Two shafts in a robot's deck lift are tied by a link, and this pin joins one end of the link to a pair of levers. The levers are 8 mm thick, 44 mm over their outer faces, with 12 mm reamed holes. The link is 8 mm thick, runs outside the pair on a 12 mm plain bush, and turns through 60 degrees against the levers. Another pin's end stands 4.6 mm proud of the same plane as the levers' outer face, and the link has to pass it. The force is 2.8 kN in work and 5.6 kN if the actuator stalls. It must come apart for service; 800 a year.

The link hangs outside its supports, so bending settles the pin. A collar, 16 mm across and 5.5 mm long, keeps the link off the levers and past the other pin's end. The link's middle is then 13.75 mm from the middle of the nearer lever, and 2.8 kN bends the pin with 38.5 N m. On an 11.96 mm shank that is 230 MPa, and 460 at stall. Tempered 42CrMo4 bears this; mild steel wouldn't.

The pin is turned and grooved from both ends. The shank runs 44.6 mm through the levers and 8.5 mm through the link, which leaves each about half a millimetre of end play. An E-clip in a 10 mm groove holds either end, so no press fit has to be undone. The clips lie outside the loaded lengths, where the grooves don't weaken the pin.

The part in FreeCAD (millimetres):

```python
"""Link pin. Its collar stands between lever and link."""

import FreeCAD as App
import Part
from FreeCAD import Vector

CLIP = {10: (20, 1.2), 12: (23, 1.3)}  # DIN 6799, by its groove: outside and thickness
LEVER_T = 8
LEVER_GAP = 28
FORK = LEVER_GAP + 2 * LEVER_T
PIN_D, PIN_PLAY, PIN_HEAD, PIN_COLLAR = 12, 0.04, 16, 5.5
CLIP_D = 10
CLIP_PLAY = 0.05
CLIP_GROOVE = CLIP[CLIP_D][1] + CLIP_PLAY
LINK_T = 8
PIN_GRIP, LINK_GRIP = FORK + 0.6, PIN_COLLAR + LINK_T + 0.5


def section(*points):
    """Half the section of a round piece, as radius and height."""
    corners = [Vector(r, 0, z) for r, z in points]
    return Part.Face(Part.makePolygon(corners + corners[:1]))


def pin_end(start, way):
    """The groove for an E-clip and the pin's tip, from start on."""
    pin, far = (PIN_D - PIN_PLAY) / 2, start + way * CLIP_GROOVE
    return [(pin, start), (CLIP_D / 2, start), (CLIP_D / 2, far), (pin, far), (pin, start + way * 3.5), (pin - 0.5, start + way * 4), (0, start + way * 4)]


shank = (PIN_D - PIN_PLAY) / 2
pin = section(*reversed(pin_end(-LINK_GRIP, -1)), (shank, -PIN_COLLAR), (PIN_HEAD / 2, -PIN_COLLAR), (PIN_HEAD / 2, 0), (shank, 0),
              *pin_end(PIN_GRIP, 1)).revolve(Vector(0, 0, 0), Vector(0, 0, 1), 360)

result = pin
Part.show(result)
```
